The lower half of a clear shipper box holds one silicon wafer, 150×0.675 mm with a 57.5 mm flat any way round, by its outer 3 mm, and admits a 15×1.5 mm wand level beneath it. From the bench (z 0) and the wafer's centre, the lid's octagonal skirt, 156 mm inside and 160 outside across flats, lands at z 10.15, with notches 5.4×2.5 mm at y ±69.8 and a 23.8 mm tongue at +x reaching z 5; two 3 mm clip bores turn at y 84.5, z 10.25, x ±11.5 to ±19.5, and a 6.5 mm wide hook tipped at y −81.1, z 2.4 snaps shut under a 10 N press. It stacks on a ring of radius 58.5 mm, round another of 45, 2.4 lower, with 4 mm gaps through the larger at 225° and 315° from +x and one between two ribs inside it at 90°, under 15 N at −20 to 60 °C; 50,000 a year. Off the bench, the open lid hangs plumb behind the base, its top at y 80.5.

The wafer may be touched only at its edge, so it lies on seven seats that start at 72.4 mm radius and slope 4° down inward. Guides leaning 20° centre it. The eighth place, at +x, is a slot 20 mm wide with its sill at z 6, for the wand; a rebate round it takes the tongue.

Clear PC is tough enough for snap joints, and 50,000 a year suits injection moulding. The 2.8 mm hinge pins lie on the parting plane at z 10.15, so the mould pulls straight. A catch 8 mm wide overlaps the hook by 1 mm.

A 1.3 mm lip inside the skirt helps keep dust out, and four plugs fill the notches. The 47 mm foot ring drops round the 45 mm ring below, while ribs stand on the larger one and three 2.5 mm keys enter the gaps. Two front toes reach the bench near the rim, since a press there would otherwise tip the box over its foot.

The model, in FreeCAD:

```python
"""Base."""

import FreeCAD as App
import Part
from FreeCAD import Vector
from math import cos, hypot, radians, sin, sqrt, tan

length, width, height = 175, 160, 20.3
flat, reach, seam = width / 2, length / 2, height / 2
corner_r, corner_angle = 20, 22.5
wall, rib, sunk = 2, 1.5, 0.5  # sunk is how far a rib's root lies inside its wall
wall_draft, rib_draft, slide_draft, shut_off, blend = 1.5, 1, 0.5, 3, 0.5
spoke_w, spoke_h, crown_r = 2.8, 0.5, 0.7
back, left, right = 90, 225, 315  # angles of the three stacking keys
wafer_r = 75
wafer_z = 8.2
pocket_r, lead_in, guide_arc = 75.4, 20, 12
seat_r, seat_slope, seat_arc = 72.5, 4, 24
lip_h, play = 1.3, 0.3
lip, lip_z = flat - wall - play, seam + lip_h
slot_w, slot_l, sill_z, sill_t, rebate = 20, 23, 6, 2.3, 1.1
flank, step_gap = 15, 0.1  # where the seam steps up or down
post_x = 11.5
finger_y = 69.8
channel_w = 4.8
channel_h = 2.2
channel_l = 80
floor_z, floor_slope, base_edge_r = 2.5, 6, 1
foot_r, key_w, key_z = 47, 2.5, 0.6
keys = {back: 56, left: 63, right: 63}  # angle: outer radius
toe_l, toe_w, toes = 8, 1.8, ((12, -76), (26, 76.7))
rim_core = (3.5, 1.2)
base_spokes = (10, 45, 135, 170, 270)
tab_r, tab_root_x, tab_tip_x = 5, 13, 15
slant = flat * sqrt(2)  # where the slanted flats would meet the axes
top_z, top_slope, lid_edge_r = 15.2, 3, 2.5
ring_r = 58.5
gate_d, gate_deep = 3, 0.9  # as wide as the sprue's foot
knuckle_l, knuckle_h, knuckle_r = 6, 5, 1.5
hinge_y = reach - knuckle_l / 2
inner_lug = (3.5, 11.3)
outer_lug = (22.5, 29.5)
inner_lug_d = 3.2
pin_d = 2.8
catch_w = 8
catch_y = -82.1
catch_z = 2.8
nose_h = 0.6
catch_slope = 35  # the latch shuts with 5 to 10 N on the rim
hold_slope = 20  # wedges the rims together, but lets go when the lid's hook is swung out

O, X, Y, Z = Vector(0, 0, 0), Vector(1, 0, 0), Vector(0, 1, 0), Vector(0, 0, 1)


def rise(run, angle):
    return run * tan(radians(angle))


def floor_at(r):
    """Height of the base's underside."""
    return floor_z + rise(r - foot_r, floor_slope)


def slot(wider, deeper, rim_z=seam):
    """Section of the tweezer slot, or of what lies round it."""
    side = [(slot_w / 2 + wider + rise(z - sill_z, flank), z) for z in (sill_z - deeper, rim_z)]
    return *side, *((-y, z) for y, z in reversed(side))


def polygon(points):
    """A closed wire with sharp corners."""
    return Part.makePolygon([*points, points[0]])


def outline(corners):
    """A closed wire whose corners are given as points with their radii."""
    bends = []
    for i, (point, r) in enumerate(corners):
        before = (corners[i - 1][0] - point).normalize()
        after = (corners[(i + 1) % len(corners)][0] - point).normalize()
        half = before.getAngle(after) / 2
        middle = point + (before + after).normalize() * (r / sin(half) - r)
        bends.append((r, point + before * (r / tan(half)), middle, point + after * (r / tan(half))))
    edges = []
    for i, (r, start, middle, end) in enumerate(bends):
        edges.append(Part.LineSegment(bends[i - 1][3], start).toShape())
        if r:
            edges.append(Part.Arc(start, middle, end).toShape())
    return Part.Wire(edges)


def turn(section, arc=360):
    """Revolve a section, given as radii and heights."""
    return Part.Face(polygon([Vector(r, 0, z) for r, z in section])).revolve(O, Z, arc)


def block(long, wide, tall, taper):
    """A drafted block that stands on the origin, or hangs from it."""
    inset = rise(abs(tall), taper)
    wires = []
    for x, y, z in ((long / 2, wide / 2, 0), (long / 2 - inset, wide / 2 - inset, tall)):
        wires.append(polygon([Vector(-x, -y, z), Vector(x, -y, z), Vector(x, y, z), Vector(-x, y, z)]))
    return Part.makeLoft(wires, True, True)


def octagon(to_flat, z):
    r = to_flat / cos(radians(corner_angle))
    angles = [radians(corner_angle + 45 * i) for i in range(8)]
    return outline([(Vector(r * cos(a), r * sin(a), z), corner_r - flat + to_flat) for a in angles])


def flange(z):
    """Outline of the drafted rim at a height."""
    inset = rise(seam - z, wall_draft)
    to_flat, to_tip = flat - inset, reach - inset
    lean = (tab_tip_x - tab_root_x) / (reach - flat)
    root_x = tab_root_x + inset * (hypot(1, lean) - lean)
    corner = rise(to_flat, corner_angle)
    side = [
        (root_x, -to_flat, 0),
        (root_x + lean * (to_tip - to_flat), -to_tip, tab_r - inset),
        (slant - reach - inset * (sqrt(2) - 1), -to_tip, tab_r - inset),
        (to_flat, -corner, corner_r - inset),
        (to_flat, corner, corner_r - inset),
        (corner, to_flat, corner_r - inset),
    ]
    return outline([(Vector(x, y, z), r) for x, y, r in side + [(-x, y, r) for x, y, r in reversed(side)]])


def dish(to_flat, rim_z, panel_r, panel_z, slope, edge_r=blend):
    """A drafted octagon, closed by a cone round a flat panel."""
    panel = octagon(to_flat - rise(abs(panel_z - rim_z), wall_draft), panel_z)
    body = Part.makeLoft([octagon(to_flat, rim_z), panel], True, True)
    body = body.cut(turn([(panel_r, panel_z), (reach, panel_z), (reach, panel_z + rise(reach - panel_r, slope))]))
    # The cone's inner and outer edges, without its straight seam
    edges = [e for e in body.Edges
             if all(abs(v.Z - rim_z) > 1 for v in e.Vertexes) and type(e.Curve) is not Part.Line]
    return body.makeFillet(edge_r, edges)


def footed_dish():
    """The base's dished floor and its foot ring, blended at the ring's roots and tip."""
    root = rib / 2 + rise(floor_z, rib_draft)
    outer_r = foot_r + root / (1 - rise(rise(1, floor_slope), rib_draft))
    section = outline([(Vector(r, 0, z), bend) for r, z, bend in (
        (0, floor_z, 0), (foot_r - root, floor_z, blend),
        (foot_r - rib / 2, 0, blend), (foot_r + rib / 2, 0, blend),
        (outer_r, floor_at(outer_r), blend), (reach, floor_at(reach), 0),
        (reach, height, 0), (0, height, 0))])
    low = octagon(lip - rise(seam + wall, wall_draft), -wall)
    body = Part.makeLoft([octagon(lip, seam), low], True, True)
    body = body.common(Part.Face(section).revolve(O, Z, 360))
    edges = [e for e in body.Edges if all(hypot(v.X, v.Y) > seat_r and v.Z < seam - 1 for v in e.Vertexes)]
    return body.makeFillet(base_edge_r, edges)


def spoke(start_r, end_r, z, slope):
    """A low radial rib on a cone; with a slope past 90 degrees it hangs underneath."""
    middle = Vector((start_r + end_r) / 2, 0, z + rise((end_r - start_r) / 2, slope))
    body = block(end_r - start_r, spoke_w, sunk + spoke_h, 10).translated(Vector(0, 0, -sunk))
    return body.transformed(App.Placement(middle, App.Rotation(Y, -slope)).toMatrix())


def sector(arc, *section):
    """A seat or guide that follows the wafer's edge."""
    return turn(section, arc).rotated(O, Z, -arc / 2)


def oval(long, wide, tall, blunt=False):
    """A drafted rib with a rounded crown and round ends; a blunt one is square at its -x end."""
    x, root, tip = (long - wide) / 2, wide / 2, wide / 2 - rise(tall, rib_draft)
    section = outline([(Vector(x, -root, 0), 0), (Vector(x, root, 0), 0),
                       (Vector(x, tip, tall), crown_r), (Vector(x, -tip, tall), crown_r)])
    half = outline([(Vector(x, 0, 0), 0), (Vector(x, root, 0), 0),
                    (Vector(x, tip, tall), crown_r), (Vector(x, 0, tall), 0)])
    middle = Part.Face(section).extrude(Vector(-x - (long / 2 if blunt else x), 0, 0))
    end = Part.Face(half).revolve(Vector(x, 0, 0), Vector(0, 0, -1), 180)
    ends = [end] if blunt else [end, end.rotated(O, Z, 180)]
    return middle.multiFuse(ends).removeSplitter()


def channels(wide, tall):
    """Four drafted bars that widen outward, as the notches of the lid's skirt do."""
    sections = []
    for x, grown in ((post_x, 0), (post_x + channel_l, rise(channel_l, slide_draft))):
        low, high = -grown, tall + grown
        points = []
        for side, z in ((-1, low), (1, low), (1, high), (-1, high)):
            half = wide / 2 + grown / cos(radians(flank)) - rise(z, flank)
            points.append(Vector(x, finger_y + side * half, seam + z))
        sections.append(polygon(points))
    body = Part.makeLoft(sections, True, True)
    body = body.fuse(body.mirror(O, Y))
    return body.fuse(body.mirror(O, X))


def plugs():
    """Four teeth on the base's rim fill the notches of the skirt, flush with it."""
    body = dish(flat, seam, ring_r, top_z, -top_slope, lid_edge_r)
    body = body.cut(Part.Face(octagon(lip - wall / 2, 0)).extrude(Vector(0, 0, height)))
    return body.common(channels(channel_w - 2 * play, channel_h - step_gap))


def pin_knuckles():
    """The base's half of one hinge: a pin between two lugs."""
    under_z, lug_w = seam - knuckle_h / 2, outer_lug[1] - outer_lug[0]
    lug = outline([(Vector(outer_lug[0], y, z), r) for y, z, r in (
        (lip - 1, seam, 0), (lip - 1, under_z, 0), (reach - 0.1, under_z, 0), (reach, seam, 0),
        (reach - 0.1, under_z + knuckle_h, knuckle_r),
        (reach - knuckle_l + 0.1, under_z + knuckle_h, knuckle_r), (reach - knuckle_l, seam, 0))])
    outer = Part.Face(lug).extrude(Vector(lug_w, 0, 0))

    x, r = inner_lug[0], inner_lug_d / 2
    low_root, low_end = Vector(x, flat - 1, seam - r), Vector(x, hinge_y, seam - r)
    far = Vector(x, hinge_y + r * sin(radians(45)), seam + r * sin(radians(45)))
    top_end, top_root = Vector(x, hinge_y - r, seam), Vector(x, flat - 1, seam)
    lug = Part.Wire([
        Part.LineSegment(low_root, low_end).toShape(),
        Part.Arc(low_end, far, top_end).toShape(),
        Part.LineSegment(top_end, top_root).toShape(),
        Part.LineSegment(top_root, low_root).toShape(),
    ])
    inner = Part.Face(lug).extrude(Vector(inner_lug[1] - inner_lug[0], 0, 0))

    pin = Part.makeCylinder(pin_d / 2, outer_lug[0] - inner_lug[1], Vector(inner_lug[1], hinge_y, seam), X)
    # The outer lug is cored from below
    core = block(lug_w - 2 * wall, knuckle_l - 2 * wall, knuckle_h - wall, wall_draft)
    core.translate(Vector(sum(outer_lug) / 2, hinge_y, under_z))
    return outer.multiFuse([inner, pin]).cut(core).removeSplitter()


def hanger(wide, *section):
    """Catch, trough, slot or rebate: a section that hangs from the seam and narrows at the shut-off angle."""
    body = Part.Face(polygon([Vector(-wide, y, z) for y, z in section])).extrude(Vector(2 * wide, 0, 0))
    low, high = (wide / 2 + rise(z - seam, shut_off) for z in (0, height))
    sides = polygon([Vector(-low, -reach, 0), Vector(low, -reach, 0),
                     Vector(high, -reach, height), Vector(-high, -reach, height)])
    return body.common(Part.Face(sides).extrude(Vector(0, 2 * reach, 0)))


# Rim flange with two finger tabs, whose outer edges continue the slanted flats
base = Part.makeLoft([flange(seam), flange(seam - wall)], True, True)
base = base.makeFillet(base_edge_r, [e for e in base.Edges if abs(e.CenterOfMass.z - seam + wall) < 0.01])

# The front toes take the push that shuts the latch, and keep its hook off the bench; the rear ones stop the lid
toe = oval(toe_l, toe_w, seam - sunk).rotated(O, Z, 90).rotated(O, X, 180)
base = base.multiFuse([toe.translated(Vector(side * x, y, seam - sunk)) for x, y in toes for side in (-1, 1)])
base = base.removeSplitter()

# Dished floor on its foot ring, with a trough under the tweezer slot, and dust lip
base = base.fuse(footed_dish()).removeSplitter()
trough = hanger(slot_l, *slot(sill_t, sill_t)).translated(Vector(flat - slot_l / 2, 0, 0))
base = base.fuse(trough).removeSplitter()
dust_lip = Part.makeLoft([octagon(lip, seam), octagon(lip - rise(lip_h, 10), lip_z)], True, True)
base = base.fuse(dust_lip).removeSplitter()
base = base.cut(dish(lip - wall, lip_z, foot_r, floor_z + wall, floor_slope))
base = base.fuse(plugs()).removeSplitter()

# Seven seats with guides: a steep cone leads the wafer from the top of the lip down on to a shallow one
root_z, back_r = floor_at(seat_r) + wall - sunk, lip - 0.2
for arc, r, z in ((seat_arc, seat_r, wafer_z + 0.1), (guide_arc, wafer_r, lip_z)):
    seat = sector(arc, (r - sunk, root_z), (back_r, root_z), (back_r, z), (r, z))
    base = base.multiFuse([seat.rotated(O, Z, angle) for angle in range(45, 360, 45)]).removeSplitter()
base = base.cut(turn([*((r, wafer_z + rise(r - wafer_r, seat_slope)) for r in (seat_r - 1, pocket_r)),
                      (pocket_r + rise(lip_z - wafer_z, lead_in), lip_z), (seat_r - 1, lip_z)]))

# In the eighth flat tweezers or a wand reach level under the wafer; the lid's tongue lies in a rebate
base = base.cut(hanger(2 * slot_l, *slot(0, 0, lip_z)).translated(Vector(flat, 0, 0)))
base = base.cut(hanger(2 * (flat - lip), *slot(rebate, rebate)).translated(Vector(flat, 0, 0)))

# Stacking keys, which start inside the foot ring, and the ribs that stand on the ring of the case below
for angle, end_r in keys.items():
    key = oval(end_r - foot_r, key_w, floor_z + wall - key_z, blunt=True).rotated(O, X, 180)
    key.translate(Vector((foot_r + end_r) / 2 + sunk, 0, floor_z + wall))
    base = base.fuse(key.rotated(O, Z, angle)).removeSplitter()
base_spoke = spoke(foot_r, seat_r - 1, floor_z, 180 + floor_slope)
base = base.multiFuse([base_spoke.rotated(O, Z, angle) for angle in base_spokes]).removeSplitter()
base = base.cut(Part.makeCone(gate_d / 2, 0, gate_deep, Vector(0, 0, floor_z)))  # gate mark

# Catch: a post with a lead-in above a sloping holding face
nose_z, post_y = catch_z + nose_h, -flat - 0.1
catch = hanger(catch_w, (-flat, seam), (post_y, nose_z + rise(post_y - catch_y, 90 - catch_slope)),
               (catch_y, nose_z), (catch_y, catch_z), (catch_y + wall, catch_z - rise(wall, hold_slope)),
               (sunk - lip, floor_at(lip) + sunk), (sunk - lip, seam))
base = base.fuse(catch).removeSplitter()

# The catch's root and the four plugs are cored from below
core_x = (flat - wall) * sqrt(2) - finger_y
core = block(*rim_core, catch_z - seam, -rib_draft)
for x, y, angle in ((0, wall - flat, 0),
                    *((x * core_x, y * finger_y, -45 * x * y) for x in (-1, 1) for y in (-1, 1))):
    base = base.cut(core.rotated(O, Z, angle).translated(Vector(x, y, seam - wall / 2)))

knuckles = pin_knuckles()
base = base.multiFuse([knuckles, knuckles.mirror(O, X)]).removeSplitter()

result = base
Part.show(result)
```
